- Two of these, facing each other, hang the upper eye of an actuator under a beam. The actuator swings a robot's rear stand down.
- Datum: the beam's underside, at the middle of the eye. The beam is a 30 mm slotted profile with corners of radius 2, and its slot of 8.2 mm runs along the underside.
- Pin: 8 mm, parallel to the beam, 40 mm below it. The eye is 19.6 mm wide.
- The actuator leans 14 degrees from the vertical when stowed, and about 6 with the stand fully down.
- Its body is 44 mm wide along the pin and starts 14 mm from the pin's axis, so it passes under the hangers.
- Push: 1,500 N toward the beam, half on each hanger. Lifting the stand and holding it stowed pulls the other way, with under 30 N.
- Open to street dust. Six are needed a year.

Since the actuator pushes toward the beam, and the stand's weight pulls away from it with under 30 N, one M6 screw into the slot is enough. The push rises 10 mm inside the flat part of the foot, which bends the sheet with 750 x 10 = 7,500 N mm, or 60 MPa. At the stowed lean, the full push gives each hanger 729 N upward and 176 N along its width. The sideways force tips it with 176 x 0.040 = 7 N m; the upward push through the middle of the foot rights it with 729 x 0.013 = 9.5, as the beam's flat ends 13 mm from there.

I cut it from 5 mm 5052 sheet and bend it once. The pin then bears with 750 / (8 x 5) = 19 MPa. The upright faces stand 22 apart, which leaves 1.2 beside the eye on each side.

The lower corners have a radius of 11. Square ones would reach 14.2 mm toward the leaning actuator's body, which starts at 14; rounded, they reach 11.9. The screw hole is 27 from the upright's face, clear of the bend. Paint covers all but the reamed 8.1 mm pin hole.

The part in CadQuery (millimetres):

```python
"""Stand hanger. Under the rear cross beam; a pair holds the upper eye of the stand's actuator.

The origin is on the beam's underside, at the upright's face toward the eye: 11 mm along the beam from the middle of the eye."""

import cadquery as cq

STAND_T = 5
FORK_R = 11
HANGER_DROP = 40
HANGER_W = 30
HANGER_SCREW = 27
PIN_D = 8
PIVOT_HOLE = PIN_D + 0.1
CLEAR = {3: 3.4, 4: 4.5, 5: 5.5, 6: 6.6, 8: 9}

BEND_R = 1.5 * STAND_T  # inside radius
BEND = BEND_R + STAND_T  # outside radius
LENGTH = HANGER_SCREW + 12
BOTTOM = -HANGER_DROP - FORK_R

# The bent sheet
hanger = (
    cq.Workplane("YZ")
    .moveTo(LENGTH, 0)
    .lineTo(BEND, 0)
    .tangentArcPoint((0, -BEND), relative=False)
    .lineTo(0, BOTTOM)
    .lineTo(STAND_T, BOTTOM)
    .lineTo(STAND_T, -BEND)
    .tangentArcPoint((BEND, -STAND_T), relative=False)
    .lineTo(LENGTH, -STAND_T)
    .close()
    .extrude(HANGER_W / 2, both=True)
)

# Round lower end
hanger = hanger.edges("|Y").edges("<Z").fillet(FORK_R)

# Screw hole and pivot hole
hanger = (
    hanger.copyWorkplane(cq.Workplane("XY"))
    .pushPoints([(0, HANGER_SCREW)])
    .hole(CLEAR[6], STAND_T)
    .copyWorkplane(cq.Workplane("XZ"))
    .pushPoints([(0, -HANGER_DROP)])
    .hole(PIVOT_HOLE, STAND_T)
)

result = hanger
```
